- Closes one end of an air bore and guides the block on a fixed 16 f7 rod. 4,000 a year.
- Datum: outer face, z inward.
- Block: seat 34 H7 down to a 33.2 mm shoulder at z 12, then a 33.2 mm bore. A 6 mm air passage enters that bore from the side at z 18.
- A 1.5 mm retaining ring holds the outer face.
- To be housed: bronze bush 16 × 20 × 12, rod seal 16 × 22 × 3 with a 1.3 mm dust lip outward, O-ring 30 × 2 against the seat.
- At stroke end the piston's face is at z 26, or 23.5 if a stop is missing; its 19 mm sleeve reaches 3.5 mm further out. The rod's 3 mm air hole is then at z 20.
- Air at 0.7 MPa pushes the cover outward with 495 N; side load 25 N, and 1 kN in the blow at the stroke's end. Dusty indoor air.

Bush, seals and seat must share one axis, or the rod binds. So the cover is a turned part in 6061-T6, with its outside, bush seat and both seal grooves cut in one chucking, then anodised.

From outside come an 18.5 mm mouth for the dust lip, a 22 mm groove for the rod seal, and the bush from z 6.5 to 18.5. Dust meets the lip first, and the bush lies on the air side of the seal. It takes 1 kN at 5 MPa.

Beyond the shoulder the cover narrows to a 28 mm nose, which leaves 2.6 mm all round for air from the side passage. A 21 mm recess in the nose takes in the piston's sleeve and lets air out of the rod's hole. At 23 mm long, the cover stays 0.5 mm off the piston even with a stop missing.

The O-ring's groove is 30.8 mm in diameter, so the 2 mm cord is squeezed to 1.6 mm.

The model, in FreeCAD:

```python
"""Rod cover. Outer face at z = 0; the nose leaves a ring of air open to the cross passage."""

import FreeCAD as App
import Part
from FreeCAD import Vector

EDGE, FINE_EDGE = 0.3, 0.1  # broken edges and hole mouths
LEAD_IN = 0.5
SEAT_D, SEAT_DEPTH = 34, 16  # H7
COVER_SUNK = 4
COVER_D = SEAT_D - 0.02  # g6 once anodised
COVER_L = 23  # with a stop taken out, the body meets the plate while the covers are still 0.5 off the pistons
COVER_NOSE_D, COVER_RECESS_D, COVER_BORE, COVER_MOUTH_D = 28, 21, 16.4, 18.5
COVER_GROOVE_AT, COVER_GROOVE_W, COVER_GROOVE_D = 7, 2.7, 30.8
SEAL_GROOVE_AT, SEAL_GROOVE_W = 1.5, 3.5
SEAL_D = 22
BUSH_AT = 6.5
BUSH_D = 20
BUSH_L = 12
COVER_SEAT_L = SEAT_DEPTH - COVER_SUNK


def half_section(*corners):
    """The (radius, z) outline of a round piece, ready to revolve about Z."""
    points = [Vector(r, 0, z) for r, z in corners]
    return Part.Face(Part.makePolygon(points + points[:1]))


bush_end = BUSH_AT + BUSH_L
groove_end = COVER_GROOVE_AT + COVER_GROOVE_W
seal_end = SEAL_GROOVE_AT + SEAL_GROOVE_W

cover = half_section(
    # outer face and seat, with its groove
    (COVER_MOUTH_D / 2 + EDGE, 0),
    (COVER_D / 2 - EDGE, 0),
    (COVER_D / 2, EDGE),
    (COVER_D / 2, COVER_GROOVE_AT),
    (COVER_GROOVE_D / 2, COVER_GROOVE_AT),
    (COVER_GROOVE_D / 2, groove_end),
    (COVER_D / 2, groove_end),
    (COVER_D / 2, COVER_SEAT_L - FINE_EDGE),
    (COVER_D / 2 - FINE_EDGE, COVER_SEAT_L),
    # nose
    (COVER_NOSE_D / 2, COVER_SEAT_L),
    (COVER_NOSE_D / 2, COVER_L - LEAD_IN),
    (COVER_NOSE_D / 2 - LEAD_IN, COVER_L),
    # recess and bush seat
    (COVER_RECESS_D / 2, COVER_L),
    (COVER_RECESS_D / 2, bush_end + 2 * LEAD_IN),
    (BUSH_D / 2, bush_end),
    (BUSH_D / 2, BUSH_AT),
    # bore, seal groove and mouth
    (COVER_BORE / 2, BUSH_AT),
    (COVER_BORE / 2, seal_end),
    (SEAL_D / 2, seal_end),
    (SEAL_D / 2, SEAL_GROOVE_AT),
    (COVER_MOUTH_D / 2, SEAL_GROOVE_AT),
    (COVER_MOUTH_D / 2, EDGE),
).revolve(Vector(0, 0, 0), Vector(0, 0, 1), 360)

result = cover
Part.show(result)
```
